Both sides of a bar robot's wrist are open, one over a belt drive and the other over a coil of wires, and one design should close either side against fingers and splashes, 100 pieces a year. With x forward and y outward from the centre of the bend axis, the casting ends in a flat rim at y = 46, has a step at x = -122, and offers M3 threads, 9 mm deep, at x = -29 and -55, 30.5 mm above and below the middle. The drive's pulley hub, 15 mm across, ends at y = 62.5 on the bend axis, the motor's shaft at y = 57 at x = -90, and the wires' spool at y = 56; the casting's outline, rounded to 38 mm radius at the front, should carry on smoothly.

The highest thing inside is a single pulley hub, so the cover stays low and rises only there. Its main face lies at y = 61 with a 2.5 mm wall, which leaves 1.5 mm over the motor's shaft. A raised disc, 44 mm across, stands 4.5 mm higher on the bend axis and clears the hub by 0.5 mm, which is to be checked on the first cover.

Shape and holes are symmetrical above and below the middle, so the same piece turned over fits the other side.

The screws sit in 6.5 mm wells with 4 mm floors. M3 × 10 screws reach 6 mm into the casting. The wells break out through the rounded flanks, and there the edges of cap heads, 3 mm high, stand about 1 mm proud. Button heads, 1.65 mm high, come within 0.3 mm of the surface and are to be used instead. A 0.4 mm gap at the step keeps the cover from binding there.

Sintered PA12 follows the casting's curves without a mould, at 100 a year. The cover is smoothed and painted like the arm.

CAD program (build123d, mm):

```python
"""Wrist cover."""

import math
from bisect import bisect
from collections import namedtuple
from functools import cache
from itertools import accumulate
from build123d import *

def polar(r, angle):
    return r * math.cos(math.radians(angle)), r * math.sin(math.radians(angle))


def corners(u, v, at=(0, 0)):
    return [(at[0] + i * u, at[1] + j * v) for i, j in ((1, 1), (-1, 1), (-1, -1), (1, -1))]


FOREARM = 302
WRIST_R = 38
FOREARM_R = 44
WRIST_ROWS = [(-156, -FOREARM_R, FOREARM_R, -FOREARM_R, FOREARM_R, 2), (-146, -44, 44, -45, 45, 2.1), (-130, -43, 43, -53, 53, 2.9), (-112, -42, 42, -60, 60, 3.8), (-90, -41, 41, -61, 61, 4.5),
              (-45, -39, 39, -61, 61, 4.5), (0, -WRIST_R, WRIST_R, -61, 61, 4.5)]
COVER_WALL = 2.5
SEAM = 0.4
CLEAR = {2.5: 2.9, 3: 3.4, 4: 4.5, 5: 5.5, 6: 6.6, 8: 9, 10: 12, 12: 14}  # clearance holes
WELL_D, WELL_FLOOR = 6.5, 4  # the covers' screws sit in wells
Reducer = namedtuple("Reducer", "size od flange body length pcd screw count out out_pcd out_screw out_count out_depth pilot spigot wave cup grams")
SIZE_14 = Reducer(14, 74, 7, 54, 19, 64, 3, 8, 45, 34, 3, 8, 4.5, 54, 26, 18, 0, 700)  # the reducer behind the wrist; only its length is used here
REDUCER_4_SEAT = 133
OUTPUT_4 = REDUCER_4_SEAT + SIZE_14.length - FOREARM
WRIST_REAR = OUTPUT_4 - 2
WRIST_SEAM = 46
WRIST_STEP = -122
WRIST_COVER_SCREWS, WRIST_ROUNDEL = corners(30.5, 13, (0, -42)), (0, 44, 4.5)
ALONG_X = Plane.YZ  # points are (y, z)
ALONG_Y = Plane((0, 0, 0), x_dir=(0, 0, 1), z_dir=(0, 1, 0))  # points are (z, x)
ALONG_Z = Plane.XY
FLIP = Rot(180, 0, 0)
CUT = Mode.SUBTRACT


def rod(plane, d, start, end, points=((0, 0),), mode=Mode.ADD):
    """Round bosses along the plane's normal."""
    with Locations(*[plane.location * Pos(u, v, (start + end) / 2) for u, v in points]):
        Cylinder(d / 2, abs(end - start), mode=mode)


def bore(plane, d, mouth, floor, points=((0, 0),), lead=0):
    """Holes along the plane's normal, with a lead-in chamfer at the mouth."""
    rod(plane, d, mouth, floor, points, CUT)
    if lead:
        with Locations(*[plane.location * Pos(u, v, mouth) * (FLIP if floor < mouth else Pos()) for u, v in points]):
            Cone(d / 2 + lead, d / 2 - lead, 2 * lead, align=(Align.CENTER, Align.CENTER, Align.MIN), mode=CUT)


def block(x, y, z, mode=Mode.ADD):
    with Locations((sum(x) / 2, sum(y) / 2, sum(z) / 2)):
        Box(abs(x[1] - x[0]), abs(y[1] - y[0]), abs(z[1] - z[0]), mode=mode)


def outline(points):
    """A closed outline through (u, v) or (u, v, corner radius)."""
    with BuildSketch() as sketch:
        with BuildLine():
            Polyline(*[p[:2] for p in points], close=True)
        make_face()
        for u, v, radius in (p for p in points if len(p) == 3):
            fillet(sketch.vertices().sort_by_distance((u, v, 0))[0], radius)
    return sketch.sketch


def turned(profile, plane=ALONG_Z, mode=Mode.ADD):
    """A profile of (radius, height) revolved about the plane's normal."""
    revolve((plane.location * (Plane.XZ * outline(profile))).face(), Axis(plane.origin, plane.z_dir), mode=mode)


def section(x, y0, y1, z0, z1, n, slope):
    """A link's outline at x; n: 2 an ellipse, 6 nearly square. Both halves lean in from z = 0 by the draft."""
    y, half, edges = (y0 + y1) / 2, (y1 - y0) / 2, []
    for high in (z1, z0):
        lean = min(slope * abs(high), 0.6 * half)
        turns = [math.pi * (k / 120 - math.sin(k * math.pi / 30) / (4 * math.pi)) for k in range(121)]
        rise = [abs(math.sin(t)) ** (2 / n) if 0 < k < 120 else 0 for k, t in enumerate(turns)]
        fine = [Vector(x, y + (half - lean * r) * math.copysign(abs(math.cos(t)) ** (2 / n), math.cos(t)), high * r) for t, r in zip(turns, rise)]
        run = [0, *accumulate((b - a).length for a, b in zip(fine, fine[1:]))]
        spots = [(bisect(run, s := run[-1] * k / 12) - 1, s) for k in range(1, 12)]
        points = [fine[0], *(fine[i] + (fine[i + 1] - fine[i]) * ((s - run[i]) / (run[i + 1] - run[i])) for i, s in spots), fine[-1]]
        ways = [Vector(0, -lean, way * high).normalized() * (run[-1] / 12) for way in (1, -1)]
        edges.append(Edge.make_spline(points, ways, parameters=list(range(13)), scale=False))
    return Wire(edges)


def even(rows, count):
    """Rows at even steps, on curves that pass through the given ones and never overshoot them."""
    steps = [math.hypot(b[0] - a[0], max(abs(v - u) for u, v in zip(a[1:5], b[1:5]))) for a, b in zip(rows, rows[1:])]
    rates = [[(v - u) / h for u, v in zip(a, b)] for a, b, h in zip(rows, rows[1:], steps)]
    slopes = [rates[0], *([2 * p * q / (p + q) if p * q > 0 else 0 for p, q in zip(a, b)] for a, b in zip(rates, rates[1:])), rates[-1]]
    out = []
    for i in range(count):
        s, k = i * sum(steps) / (count - 1), 0
        while k < len(steps) - 1 and s > steps[k]:
            s, k = s - steps[k], k + 1
        t, h = s / steps[k], steps[k]
        out.append([(1 + 2 * t) * (1 - t) ** 2 * a + t * (1 - t) ** 2 * h * p + t * t * (3 - 2 * t) * b + t * t * (t - 1) * h * q for a, b, p, q in zip(rows[k], rows[k + 1], slopes[k], slopes[k + 1])])
    return out


def knuckle(row, way):
    """Rows that close a link round the joint's axis at this row, with the row's own crown."""
    x, _, r, z0, z1, n = row
    ends = [polar(1, angle) for angle in (72, 54, 38, 24, 14, 7)]
    return [(x + way * r * c, -r * s, r * s, z0 * (1 - c**n) ** (1 / n), z1 * (1 - c**n) ** (1 / n), n - (n - 2.6) * c) for c, s in ends][::way]


def inset(rows, wall):
    """The rows of the room behind a wall."""
    near = [(rows[max(k - 1, 0)], rows[min(k + 1, len(rows) - 1)]) for k in range(len(rows))]
    return [(r[0], *(r[i] + wall * math.hypot(1, (b[i] - a[i]) / (b[0] - a[0])) * (1 if i % 2 else -1) for i in range(1, 5)), r[5]) for r, (a, b) in zip(rows, near)]


def lofted(rows, plane, count, draft=1.5):
    rows = even(rows, count)
    near = [(rows[max(k - 1, 0)], rows[min(k + 1, count - 1)]) for k in range(count)]
    steep = [min(math.hypot(1, max(abs(b[1] - a[1]), abs(b[2] - a[2])) / (b[0] - a[0])), 4) for a, b in near]
    return Solid.make_loft([plane * section(*r, math.tan(math.radians(draft)) * s) for r, s in zip(rows, steep)])


@cache
def wrist_skin(wall=0):
    rows = inset(WRIST_ROWS, wall)
    return lofted(rows + knuckle(rows[-1], 1), Plane.XZ, 28)


def slab(skin, start, end):
    """The part of a skin between two planes across y."""
    add(skin)
    block((-400, 400), (start, end), (-400, 400), Mode.INTERSECT)


def side_cover(skin, seam, crowns, roundels, screws, hole=CLEAR[3]):
    """What lies beyond the seam of a skin, hollowed, with a raised disc over each joint and a well for each screw."""
    way = math.copysign(1, seam)
    with BuildPart() as room:
        add(skin(COVER_WALL))
        for crown, (at, d, high) in zip(crowns, roundels):
            rod(ALONG_Y, d - 2 * COVER_WALL - 6, seam, crown + way * (high - COVER_WALL), [(at, 0)])
        bore(ALONG_Y, WELL_D + 4, seam - way, seam + way * 60, screws)
    with BuildPart() as cover:
        slab(skin(), seam, seam + way * 60)
        for crown, (at, d, high) in zip(crowns, roundels):
            turned([(0, seam + way), (d / 2 + 1, seam + way), (d / 2, crown + way * high, 3), (0, crown + way * high)], ALONG_Y.shift_origin((0, 0, at)))
        add(room.part, mode=CUT)
        bore(ALONG_Y, WELL_D, seam + way * WELL_FLOOR, seam + way * 60, screws)
        bore(ALONG_Y, hole, seam, seam + way * WELL_FLOOR, screws)
    return cover.part


@cache
def make_wrist_cover():
    with BuildPart() as cover:
        add(side_cover(wrist_skin, WRIST_SEAM, [WRIST_ROWS[-1][4]], [WRIST_ROUNDEL], WRIST_COVER_SCREWS))
        bore(ALONG_X, 200, WRIST_STEP + SEAM, WRIST_REAR - 20)
    return cover.part


result = make_wrist_cover()
```
